Between a crankshaft's eccentric and a crosshead, 45 mm from centre to centre, this piece pushes a pump plunger with 4.4 kN once a turn at 1750 rpm, rising to 4.8 kN at worst, while the return pull is slight. The hardened eccentric is 46.95 mm across and 14 mm wide; the crosshead has a 12 mm hardened pin in a pocket 12.6 mm wide and 19.4 mm high, in which the rod swings 7° each way. At assembly the shaft is threaded endways through the rods, over other eccentrics with 20 mm gaps and 35 mm collars. Oil is only splashed, and 60,000 are needed a year.

The shaft is threaded through, so the big end can be one closed ring, with no cap or screws. At 60,000 a year I die-cast the rod in A380 aluminium and fine-bore both eyes; the alloy runs directly on the hardened steel.

It is 12 mm wide, which fits the pocket and the gaps. The 47 mm bore has a 0.7 mm lead-in at 30° on each side to find the eccentrics, and the 9.6 mm left between them carries 9.7 MPa at 4.4 kN. The small end carries 30 MPa.

The load is nearly all push, so the small eye can be slim: 18 mm across. The web is 6.4 mm thick and tapers toward the pin. Where it meets the small eye it has about 92 mm², or 48 MPa. A 3 mm hole crosses each end at right angles to the rod, letting oil in at the flanks, away from the loaded side.

CAD program (CadQuery, mm):

```python
"""Connecting rod."""

from math import radians, tan
import cadquery as cq

ROD_L, ROD_W, EYE_R = 45, 12, 9
ECCENTRIC_D = 47
PIN_D = 12
WIDE_LEAD = 0.7
LEAD_ANGLE = 30

# upper half of the casting, with its draft, then the lower half
rod = (
    cq.Workplane("XY")
    .circle(ECCENTRIC_D / 2 + 4.5)
    .extrude(ROD_W / 2, taper=2)
    .moveTo(ROD_L, 0)
    .circle(EYE_R)
    .extrude(ROD_W / 2, taper=14)
    .polyline([(20, -9.5), (ROD_L, -6), (ROD_L, 6), (20, 9.5)])
    .close()
    .extrude(3.2, taper=3)
    .mirror("XY", union=True)
)

# eccentric bore with a lead at both faces
bore_r = ECCENTRIC_D / 2
lead_z = ROD_W / 2 - WIDE_LEAD / tan(radians(LEAD_ANGLE))
bore = (
    cq.Workplane("XZ")
    .polyline([
        (0, -ROD_W / 2),
        (bore_r + WIDE_LEAD, -ROD_W / 2),
        (bore_r, -lead_z),
        (bore_r, lead_z),
        (bore_r + WIDE_LEAD, ROD_W / 2),
        (0, ROD_W / 2),
    ])
    .close()
    .revolve(360, (0, 0, 0), (0, 1, 0))
)

pin_hole = (
    cq.Workplane("XY")
    .center(ROD_L, 0)
    .circle((PIN_D + 0.03) / 2)
    .extrude(ROD_W, both=True)
)

# oil holes of both ends
oil_holes = (
    cq.Workplane("XZ")
    .pushPoints([(0, 0), (ROD_L, 0)])
    .circle(1.5)
    .extrude(30, both=True)
)

result = rod.cut(bore).cut(pin_hole).cut(oil_holes)
```
